- Holds two frame plates of a drone 129 mm apart, and locates a plastic arm bracket between them.
- Plates: 5 mm below, 2.5 mm above. An M4 × 12 button-head screw comes through each into the post's end.
- Bracket: one flange of about 4 mm against each plate. Its holes are drilled 0.1 mm larger than the post, and there is room for up to 9.5 mm.
- Load at full thrust of the arm: 180 N sideways at each end, 2 mm from the plate; about 40 N of pull.
- Vibration, rain and spray mist.
- 7,200 a year.

The length is given, 129 mm, so the diameter is the choice. An 8 mm bar leaves 2 mm of wall round an M4 thread. The bending is slight: 180 N × 2 mm on a section of 47 mm³ gives about 8 MPa. A thicker post would only add weight, twelve times over.

At 7,200 a year it is plain bar work: turned from 6061-T6, faced, chamfered 0.5 mm at both ends so that it slides into the bracket, and tapped. The threads are 12 mm deep in holes drilled 15 mm. The screw through the thick plate reaches 7 mm into its thread and the other 9.5 mm, so neither bottoms before it clamps. That matters because friction under the plates carries the side load: 180 N needs about 900 N of clamp at a friction of 0.2, which an M4 screw gives easily.

The model, in build123d:

```python
"""Post. Ties the two plates together and locates an arm bracket between them."""

from build123d import *

RING_Z, RING_T = 217, 5
DECK_Z = 351
RING_TOP = RING_Z + RING_T
TAP_DRILL = {3: 2.5, 4: 3.3}
POST_D = 8
POST_THREAD = 12
POST_L = DECK_Z - RING_TOP
EDGE = 0.5  # chamfer on turned ends
ON_FLOOR = (Align.CENTER, Align.CENTER, Align.MIN)
HANGING = (Align.CENTER, Align.CENTER, Align.MAX)

with BuildPart() as post:
    Cylinder(POST_D / 2, POST_L, align=ON_FLOOR)
    chamfer(post.edges().filter_by(GeomType.CIRCLE), EDGE)
    with Locations(Rot(180, 0, 0), Pos(0, 0, POST_L)):
        Cylinder(2, POST_THREAD, align=HANGING, mode=Mode.SUBTRACT)
        Cylinder(TAP_DRILL[4] / 2, POST_THREAD + 3, align=HANGING, mode=Mode.SUBTRACT)

result = post.part
```
